- **Job:** one of the two long arms of a hand-held brow divider. Its tip marks the start of the brow, and it carries the tool's millimetre rule (at least 60 mm, 1 mm steps).
- **Datum:** centre of the apex pivot, x along the arm. The tip's end is at x = 170, on the centreline.
- **Pivot pins:** 4.484 to 4.496 mm at x = 0 and 65; 3.984 to 3.996 mm at x = 32.5. Play must stay below 0.03 mm.
- **Washers:** 7 mm across, on both faces at each pin, pressed with up to 24 N.
- **Above the marked face:** an 8 mm wide bar turns on the pin at x = 65, always to the same side, 14° to 166° from this arm.
- **Load:** 20 N sideways at the tip, in the arm's plane.
- **Skin contact:** tip radius at least 1 mm, no sharp edges; the user must see where the tip's centre is.
- Wiped with alcohol. Mass at most 10 g. 3,000 a year.

The rule needs a laser, so the same laser cuts the outline, and 3,000 a year doesn't have to pay for a die. The pin holes are cut small and reamed to H7.

The sheet is hard-rolled 301 stainless, 0.8 mm thick, about 8 g; 1.0 mm would pass 10 g. A width of 8 mm with R 0.15 edges leaves 7.7 mm flat for the 7 mm washers. The worst section is the hole at x = 65: 20 N × 105 mm / 7.0 mm³ = 300 MPa, against a yield of about 1,000 MPa. Across its plane the arm is weak: it kinks at about 3.5 N, and the 20 N may twist it aside.

The rule runs from x = 77.5 to 147.5, with ticks along both edges. At openings below about 35° the bar above hides part of one row, but never the other. Ticks are 0.05 mm deep and stop short of the rounded edges. The flanks taper at 12° to a 1.5 mm tip radius, and a sighting line marks the centre.

The model, in CadQuery:

```python
"""Scale arm."""

from math import cos, radians, sin, tan
import cadquery as cq

ARM = 170  # apex to an outer tip
LINK = 65  # apex to the farthest pin
HALF = LINK / 2  # apex to the middle pin
WIDTH = 8
THICK = 0.8
EDGE_R = 0.15  # polished round
TIP_R = 1.5
TIP_ANGLE = 12  # each flank
BLEND_R = 15
MARK_W = 0.15
MARK_DEPTH = 0.05
SIGHT = 10  # sighting line at the tip
RULE = 70
RULE_START = 77.5  # from the apex
RULE_W = WIDTH - 2 * EDGE_R  # the ticks leave the edges whole
TICK_PITCH, TICK_GROUP = 1, 5  # every fifth tick is long
TICK_SHORT, TICK_LONG = 1.3, 2
M3, M25 = 3, 2.5
PIVOT = {M3: 4.5, M25: 4}
PIVOT_MOUTH = {M3: 4.7, M25: 4.2}  # countersunk on the marked face, to lead the pin in
BASE_HOLES = {0: M3, HALF: M25, LINK: M3}  # place of each pin, and the screw inside it


def arm_outline(length, width=WIDTH, angle=TIP_ANGLE):
    """A round root about the origin, and flanks that run from the width into a blunt tip."""
    slant = radians(angle)
    tip_x, tip_y = length - TIP_R * (1 - sin(slant)), TIP_R * cos(slant)
    shoulder_x = tip_x - (width / 2 - tip_y) / tan(slant)

    # the blend at the shoulder is tangent to the side and to the flank
    blend_x, blend_y = shoulder_x - BLEND_R * tan(slant / 2), width / 2 - BLEND_R
    mid_x, mid_y = blend_x + BLEND_R * sin(slant / 2), blend_y + BLEND_R * cos(slant / 2)
    end_x, end_y = blend_x + BLEND_R * sin(slant), blend_y + BLEND_R * cos(slant)

    return (
        cq.Workplane("XY")
        .moveTo(0, width / 2)
        .lineTo(blend_x, width / 2)
        .threePointArc((mid_x, mid_y), (end_x, end_y))
        .lineTo(tip_x, tip_y)
        .threePointArc((length, 0), (tip_x, -tip_y))
        .lineTo(end_x, -end_y)
        .threePointArc((mid_x, -mid_y), (blend_x, -width / 2))
        .lineTo(0, -width / 2)
        .threePointArc((-width / 2, 0), (0, width / 2))
        .close()
    )


arm = arm_outline(ARM).extrude(THICK).faces("|Z").edges().fillet(EDGE_R)

for x, thread in BASE_HOLES.items():
    arm = (
        arm.faces(">Z")
        .workplane(origin=(x, 0, 0))
        .cskHole(PIVOT[thread], PIVOT_MOUTH[thread], 90)
    )

arm = (
    arm.faces(">Z")
    .workplane(origin=(ARM - SIGHT / 2, 0, 0))
    .rect(SIGHT, MARK_W)
    .cutBlind(-MARK_DEPTH)
)

for pitch, tick in ((TICK_PITCH, TICK_SHORT), (TICK_GROUP * TICK_PITCH, TICK_LONG)):
    arm = (
        arm.faces(">Z")
        .workplane(origin=(RULE_START + RULE / 2, 0, 0))
        .rarray(pitch, RULE_W - tick, RULE // pitch + 1, 2)
        .rect(MARK_W, tick)
        .cutBlind(-MARK_DEPTH)
    )

result = arm
```
